The fixed core of a drone's outrunner motor is needed: it holds the wound stator and two 6002 bearings (32 mm outside, 9 mm wide) on one axis. Heights count from the flat mount under it. The bearings lie at 5 to 14 and 29 to 38 mm; the stator has a 44 mm bore, rests at 14 mm and is held by M5 screws at (±26, ±19). Its coils lie 44 to 58 mm from the axis and hang down to 10 mm. From below come M5 screws at (±16, ±34.5) and 4 mm dowels at (0, ±34.5). Three leads go down at x = 47.5, through a slot of 27 x 10 mm. The rotor, 136 mm across, turns with its lower edge at 6.5 mm. Thrust of 430 N pushes the lower bearing upward, and the torque reaches 24 N m. It runs hot, in spray; 1,200 a year.

The air gap depends on stator seat and bearings sharing one axis, so the carrier is turned from 6061-T6 bar and then drilled and slotted on the mill.

A post of 43.97 mm locates the stator, with 6 mm of wall round the bearings. Their bores are 32.024 mm, which leaves a thin gap for bonding compound that holds the rings when the aluminium grows hot. Between them a 28 mm bore leaves a shoulder. The lower bearing pushes the thrust up against it: 430 N on 188 mm², about 2 MPa. The upper seat is 0.1 mm deeper than needed, so that bearing finds its own height.

The foot is at least 84 mm across and 14 mm high, enough for full M5 threads from above and below. Round it a 2 mm flange of 126 mm shields the coils from beneath and stays 1.5 mm under the rotor. Ten 9 mm holes in it let air in and water out, and leave room for the slot.

The part in FreeCAD (millimetres):

```python
"""Stator carrier. It stands on the mount at z = 31, not at 0."""

import math
import FreeCAD as App
import Part
from FreeCAD import Vector

Z = Vector(0, 0, 1)
SIDES = (1, -1)
LEAD_IN = 0.5
MOUNT_TOP = 31
MOTOR_SCREW_Y = 34.5
MOTOR_SCREWS = [(x, s * MOTOR_SCREW_Y) for x in (-16, 16) for s in SIDES]  # up through the mount: the motor goes on and off whole
MOUNT_DOWELS = [(0, s * MOTOR_SCREW_Y) for s in SIDES]
PHASE_X = 47.5
PHASE_SLOT = (27, 10)
STATOR_SCREWS = [(x, y) for x in (-26, 26) for y in (-19, 19)]
CARRIER_FLANGE = 36
PEDESTAL_R = 42
STATOR_SEAT_D = 44
STATOR_Z = (45, 67)
BEARING_D = 32
BEARING_W = 9
BEARING_Z = (36, 60)
BOND_GAP, BEARING_FLOAT = 0.024, 0.1  # the outer rings are bonded, so that they hold when hot; the upper one finds its own height


def sin(angle):
    return math.sin(math.radians(angle))


def cos(angle):
    return math.cos(math.radians(angle))


def drill(holes):
    return [Part.makeCylinder(d / 2, depth, Vector(*at), -Z) for at, d, depth in holes]


def spin(profile):
    """Revolves (radius, z) corners about z."""
    points = [Vector(r, 0, z) for r, z in profile]
    face = Part.Face(Part.makePolygon(points + points[:1]))
    return face.revolve(Vector(0, 0, 0), Z, 360)


def phase_slot(low, high):
    r = PHASE_SLOT[1] / 2
    y = PHASE_SLOT[0] / 2 - r
    left, right = PHASE_X - r, PHASE_X + r
    wire = Part.Wire([
        Part.Arc(Vector(right, y, low), Vector(PHASE_X, y + r, low), Vector(left, y, low)).toShape(),
        Part.LineSegment(Vector(left, y, low), Vector(left, -y, low)).toShape(),
        Part.Arc(Vector(left, -y, low), Vector(PHASE_X, -y - r, low), Vector(right, -y, low)).toShape(),
        Part.LineSegment(Vector(right, -y, low), Vector(right, y, low)).toShape(),
    ])
    return Part.Face(wire).extrude(Vector(0, 0, high - low))


CARRIER_TOP = BEARING_Z[1] + BEARING_W
SEAT_R, RACE_R = STATOR_SEAT_D / 2 - 0.015, (BEARING_D + BOND_GAP) / 2
CARRIER_PROFILE = [(RACE_R + LEAD_IN, MOUNT_TOP), (44, MOUNT_TOP), (47, CARRIER_FLANGE - 2), (63, CARRIER_FLANGE - 2), (63, CARRIER_FLANGE),
                   (PEDESTAL_R, CARRIER_FLANGE), (PEDESTAL_R, STATOR_Z[0]), (SEAT_R, STATOR_Z[0]),
                   (SEAT_R, CARRIER_TOP - 1.5), (SEAT_R - LEAD_IN, CARRIER_TOP), (RACE_R + LEAD_IN, CARRIER_TOP), (RACE_R, CARRIER_TOP - LEAD_IN),
                   (RACE_R, BEARING_Z[1] - BEARING_FLOAT), (RACE_R - 2, BEARING_Z[1] - BEARING_FLOAT),
                   (RACE_R - 2, BEARING_Z[0] + BEARING_W), (RACE_R, BEARING_Z[0] + BEARING_W), (RACE_R, MOUNT_TOP + LEAD_IN)]
CARRIER_HOLES = [*(((x, y, STATOR_Z[0]), 5, STATOR_Z[0] - MOUNT_TOP) for x, y in (*STATOR_SCREWS, *MOTOR_SCREWS)),
                 *(((x, y, STATOR_Z[0]), 4.1, STATOR_Z[0] - MOUNT_TOP) for x, y in MOUNT_DOWELS),
                 *(((s * 32, 0, STATOR_Z[0]), 16, STATOR_Z[0] - MOUNT_TOP - 3) for s in SIDES),
                 *(((55 * cos(a), 55 * sin(a), CARRIER_FLANGE), 9, 2) for a in range(45, 330, 30))]

carrier = spin(CARRIER_PROFILE)
carrier = carrier.cut(phase_slot(MOUNT_TOP, CARRIER_FLANGE))
carrier = carrier.cut(drill(CARRIER_HOLES))

result = carrier
Part.show(result)
```
